- Houses a downward-looking optical flow sensor beneath a mobile robot's chassis.
- Datum: the sensor's axis, where it meets the chassis's flat underside, 91.7 mm above the floor.
- Sensor: 22 x 14 x 7 mm, glued in. Its lens is 8 mm across and stands 1.5 mm out of the lower face, which must lie 16.7 mm below the chassis.
- Chassis: 2.66 mm sheet with two 3.4 mm holes at (-24, 1) and (28, 1), for screws from above. The lead rises through a grommet at (9, 0) that hangs about 4 mm below the sheet and is 17.4 mm across.
- Room: the chassis ends 15.5 mm ahead of the axis, at y = -15.5, and its corner there has a 30 mm radius about (-21.7, 14.5); another sensor begins 44 mm to the side.
- Load: its own weight and stray knocks. Dust, dry floors.
- Quantity: 600 a year.

This is a small open box, so I mould it in ABS in a plain two-plate tool. Every feature draws straight up or down, and the sides lean 2° to release.

The rim is 80 x 25 mm, clear of the chassis's front edge and of the other sensor, and lies against the chassis, which closes the box. Only its outer front corner misses the room: it stands 0.35 mm past the chassis's rounded one, which still covers the other 1.65 mm of the wall there. The rim's corners must be rounded to 8 mm instead of 6, and the cavity's to 6 instead of 4, which keeps the 2 mm wall and brings that corner 0.4 mm inside. It is 18.7 mm deep with a 2 mm floor, so a sensor glued to the floor sits at the 16.7 mm asked for. The lens drops into an 8.4 mm hole and stays 0.5 mm inside the outer face, clear of scuffs.

Two bosses, 6.4 mm at the root, rise to the rim. Their tapered pilot holes take 2.9 mm thread-forming screws, so no inserts are needed. The bosses stand clear of both sensor and grommet. The lower edge has a 3 mm round. The gate sits on the rim, where the chassis hides it.

CAD program (CadQuery, mm):

```python
"""Sensor pod. Under the front right corner.

Drawn upright from the outer face of its floor, on the sensor's axis, 18.7 mm below the datum; -y is ahead.
"""

from math import radians, tan
import cadquery as cq

DRAFT = 1
PILOT = {2.2: 1.7, 2.9: 2.3, 4.2: 3.3}  # for thread-forming screws
CASTOR_H = 79
BALLAST = (290, 69.85, 12.7)
CHASSIS_Z = CASTOR_H + BALLAST[2]
POD = (80, 25)
POD_Z = 73
POD_SCREWS, POD_WALL = [(-24, 1), (28, 1)], 2


def cone(at, d, z0, z1, draft=DRAFT):
    """A boss or core pin, d across at z0, that narrows toward z1."""
    tip = d - 2 * abs(z1 - z0) * tan(radians(draft))
    return cq.Solid.makeCone(d / 2, tip / 2, abs(z1 - z0), cq.Vector(*at, z0), cq.Vector(0, 0, z1 - z0))


def pod_body(inset=0):
    outline = cq.Sketch().rect(POD[0] - 2 * inset, POD[1] - 2 * inset).vertices().fillet(6 - inset)
    rim = cq.Plane(origin=(0, 0, CHASSIS_Z - POD_Z), xDir=(1, 0, 0), normal=(0, 0, -1))
    return (
        cq.Workplane(rim)
        .placeSketch(outline)
        .extrude(CHASSIS_Z - POD_Z - inset, taper=2)
        .faces("<Z")
        .edges()
        .fillet(3 - inset)
    )


pod = pod_body().cut(pod_body(POD_WALL))
for at in POD_SCREWS:
    pod = pod.union(cq.Workplane(obj=cone(at, 6.4, POD_WALL, CHASSIS_Z - POD_Z)))
    pod = pod.cut(cq.Workplane(obj=cone(at, PILOT[2.9] + 0.15, CHASSIS_Z - POD_Z, POD_WALL + 1, 0.5)))
pod = pod.cut(cq.Workplane("XY").circle(8.4 / 2).extrude(POD_WALL))

result = pod
```
